- Insulates and shapes the coil ends at the front of a servo motor's stator. Heights count from the core's front face.
- Core: bore 20.4 mm; twelve teeth 2.7 mm wide; slots from radius 10.85 to 16.2 mm with 1.4 mm mouths. Behind each tooth, at radius 16.1 mm, is a hole 1.1 mm across and 2.1 mm deep.
- Slot liners, 0.15 mm film, stand 1.5 mm out of the slots.
- Each tooth gets 42 turns of 0.39 mm wire, wound by needle with the part in place and nothing else holding it.
- Bracket: a wall of radius 17.25 mm all round and a step at height 4.8 mm. Its hub ends at height 4.0 mm, inside radius 11.3 mm.
- A bearing 19 mm across reaches to height 2.9 mm.
- About 110 °C, 140 V.
- One per motor, 30,000 a year.

One ring over all twelve teeth is a single piece to mould and press on, where caps for each tooth would be twelve. Flame-retardant PBT with 30% glass suits 110 °C and thin walls.

Twelve pegs of 1.16 mm go into the 1.1 mm holes and hold the ring while it is wound. They are 1.3 mm long, so 0.8 mm of hole stays free. The gate sits on one peg's tip, where its vestige disappears into that space; on the rim it could foul the bracket, which is only 0.2 mm away.

The plate is 1.55 mm thick, and the liners reach into it. Above it, formers 3.0 mm wide carry the wire over the tooth with 0.4 mm radii. An inner cheek 3.5 mm high and an outer one 4.3 mm high keep the turns in, each 0.5 mm short of the bracket. The bore is 20.6 mm, which leaves 0.8 mm round the bearing.

The part in CadQuery (millimetres):

```python
"""Front insulator."""

import math
import cadquery as cq

FRAME_BORE = 36
LEAD_IN = 0.3
TEETH = 12
SHRINK_FIT = 0.06  # the frame goes on at 160 C; 0.027 of this is left when the motor runs 80 K warm
STACK_D = FRAME_BORE + SHRINK_FIT
STATOR_BORE, TOOTH_W, TIP_Y, YOKE_R, SLOT_MOUTH, SLOT_R = 20.4, 2.7, 10.85, 16.2, 1.4, 0.2
PEG_Y = 16.1
PEG_D = 1.16
PEG_L = 1.3
GATE_D = 0.8  # on the tip of one peg; the end sheets' holes run 0.8 past the pegs, which leaves room for its vestige
LINER_T, LINER_OUT, LINER_PLAY = 0.15, 1.5, 0.05  # each liner stands out of both ends of the stack, and into the insulators
PLATE_H = LINER_OUT + LINER_PLAY
FORMER_W, FORMER_H, FORMER_R = TOOTH_W + 2 * LINER_T, 2, 0.4
FRONT_CHEEK_BORE = 20.6
INNER_CHEEK_H = 3.5
OUTER_CHEEK_H = 4.3
FRONT_CHEEK_R = 17.05
FRONT_CHEEK_T = 1

HALF_SLOT = 180 / TEETH


def in_slot(*corners):
    """Corners beside a tooth that stands on +y, turned so that the slot lies on +y, with their mirror images."""
    c, s = math.cos(math.radians(HALF_SLOT)), math.sin(math.radians(HALF_SLOT))
    left = [(x * c - y * s, x * s + y * c) for x, y in corners]
    return left + [(-x, y) for x, y in reversed(left) if abs(x) > 1e-6]


def slot_mouth(height):
    """The gap between two tooth tips, on +y."""
    return cq.Workplane("XY").center(0, TIP_Y).rect(SLOT_MOUTH, 4).extrude(height)


def slot_section(depth=0):
    """The room for the coils between two teeth, on +y, with its walls drawn in by depth, and its mouth."""
    side, low, radius = TOOTH_W / 2 + depth, TIP_Y + depth, SLOT_R + LINER_T - depth
    corners = in_slot((low * math.tan(math.radians(HALF_SLOT)), low), (side, low), (side, STACK_D / 2))
    slot = (
        cq.Workplane("XY")
        .polyline(corners)
        .close()
        .extrude(PLATE_H)
        .intersect(cq.Workplane("XY").circle(YOKE_R - depth).extrude(PLATE_H))
        .union(slot_mouth(PLATE_H))
    )
    slot = slot.edges("|Z").filter(lambda e: abs(e.Center().x) > SLOT_MOUTH).fillet(radius)
    return (
        slot.edges("|Z")
        .filter(lambda e: abs(abs(e.Center().x) - SLOT_MOUTH / 2) < 0.01 and e.Center().y > STATOR_BORE / 2)
        .fillet(SLOT_R)
    )


def turned(body, angle):
    return body.rotate((0, 0, 0), (0, 0, 1), angle)


outer_r = FRONT_CHEEK_R
cheek_t = FRONT_CHEEK_T
bore = FRONT_CHEEK_BORE

inner_cheek, outer_cheek = TIP_Y + LINER_T, outer_r - cheek_t

former = (
    cq.Workplane("XY", origin=(0, inner_cheek, PLATE_H))
    .box(FORMER_W, YOKE_R - inner_cheek, FORMER_H - PLATE_H, centered=(True, False, False))
    .edges("|Y and >Z")
    .fillet(FORMER_R)
)
pegs = (
    cq.Workplane("XY")
    .polarArray(PEG_Y, 0, 360, TEETH)
    .circle(PEG_D / 2)
    .extrude(-PEG_L)
    .faces("<Z")
    .edges()
    .chamfer(LEAD_IN)
)
gate = cq.Workplane("XY").center(0, PEG_Y).circle(GATE_D / 2).extrude(-PEG_L)

plate = cq.Workplane("XY").circle(outer_r).circle(bore / 2).extrude(PLATE_H)
outer_ring = (
    cq.Workplane("XY", origin=(0, 0, PLATE_H))
    .circle(outer_r)
    .circle(outer_cheek)
    .extrude(OUTER_CHEEK_H - PLATE_H)
)
inner_ring = (
    cq.Workplane("XY", origin=(0, 0, PLATE_H))
    .polygon(TEETH, 2 * inner_cheek, circumscribed=True)
    .circle(bore / 2)
    .extrude(INNER_CHEEK_H - PLATE_H)
)

slot, mouth = slot_section(-LINER_PLAY), slot_mouth(INNER_CHEEK_H)
for i in range(TEETH):
    angle = HALF_SLOT + i * 360 / TEETH
    plate = plate.cut(turned(slot, angle))
    inner_ring = inner_ring.cut(turned(mouth, angle))

cap = plate.union(outer_ring).union(inner_ring)
for i in range(TEETH):
    cap = cap.union(turned(former, i * 360 / TEETH))
cap = cap.union(pegs)  # pressed into the end sheets, they hold the ring while it is wound
cap = cap.union(gate)  # land of the gate

result = cap
```
